- Job: lead a robot's harness up through its turning waist, apart from the gears and grease round it. It stands still.
- Datum: underside of the base's deck, on the waist axis; heights count upward.
- Deck: 50 mm bore from 0 to 8.5, which must be grease-tight. Four M5 threads on a 68 mm circle. Other screw heads leave 114 mm diameter free below.
- Rotating lip seal for a 50 mm shaft: its lip runs at 121, at up to 38 rpm.
- Rotating reducer parts: 54 mm bore round the tube.
- Rotating cable bush: starts at 133.
- Harness: a 38 mm bundle. A bought bush, 7 mm long, for a 44 mm hole, guards the lower mouth.
- One per robot, 400 robots a year.

Seal and bush settle the two diameters: 50 outside and 44 inside, which leaves a 3 mm wall. A steel track is wanted under the lip, so the tube is turned from thick C45 tube, flange included, and blackened.

The 84 × 6 mm flange bears on the deck from below and holds four M5 screws, well inside the 114 mm that is free. The tube rises 131 mm. That carries it 10 mm past the seal's lip and stops it 2 mm short of the turning bush. Its top tapers 1.8 mm a side over the last 4 mm, to lead it into the lip. A lip seal for a 50 mm shaft wants a top of 46.5 mm or less, and this one is 46.4 mm across. A taper of 1 mm over 2 mm would leave 48 mm, and an edge that can catch the lip and cut it. The taper starts 6 mm above the lip's track.

Grease could still creep down through the deck's bore. An O-ring groove, 2.7 mm wide and centred 5 mm above the flange, lies within the 8.5 mm of bore. It leaves 1.5 mm of wall, enough for a tube that carries no drive load. The bore's lower edge has a 1 mm chamfer. The upper one has only 0.5 mm, which leaves a rim 0.7 mm wide inside the taper.

CAD program (CadQuery, mm):

```python
"""Cable tube. Keeps the harness from the turning gears, and carries the lip seal's track."""

import cadquery as cq

CLEAR = {3: 3.4, 4: 4.5, 5: 5.5, 6: 6.6, 8: 9, 10: 11}  # clearance holes
FIT = 0.03  # a spigot or shaft is this much under its bore
O_GROOVE = (2.7, 1.5)

DECK = (84, 104)  # underside and top of the deck that carries the waist reducer
CABLE_TUBE = dict(outside=50, bore=44, flange=84, thick=6, top=215, seal=5)


def ring_groove(diameter, start, end):
    """A groove round a shaft along z."""
    return cq.Workplane("XY").workplane(offset=start).circle(diameter).circle(diameter / 2).extrude(end - start)


TUBE_LENGTH = CABLE_TUBE["top"] - DECK[0]
_out, _in, _low = (CABLE_TUBE["outside"] - FIT) / 2, CABLE_TUBE["bore"] / 2, -CABLE_TUBE["thick"]
CABLE_TUBE_GROOVE = (CABLE_TUBE["outside"] - 2 * O_GROOVE[1], CABLE_TUBE["seal"] - O_GROOVE[0] / 2, CABLE_TUBE["seal"] + O_GROOVE[0] / 2)
CABLE_TUBE_PROFILE = [(_in + 1, _low), (CABLE_TUBE["flange"] / 2, _low), (CABLE_TUBE["flange"] / 2, 0), (_out, 0), (_out, TUBE_LENGTH - 4), (_out - 1.8, TUBE_LENGTH),
                      (_in + 0.5, TUBE_LENGTH), (_in, TUBE_LENGTH - 0.5), (_in, _low + 1)]  # the taper at the top leads it into the lip seal

tube = (
    cq.Workplane("XZ")
    .polyline(CABLE_TUBE_PROFILE)
    .close()
    .revolve(360, (0, 0, 0), (0, 1, 0))
    .cut(ring_groove(*CABLE_TUBE_GROOVE))
)

# flange screws
tube = (
    tube.faces("<Z")
    .workplane(origin=(0, 0, 0))
    .polarArray(68 / 2, 45, 360, 4)
    .hole(CLEAR[5], CABLE_TUBE["thick"])
)

result = tube
```
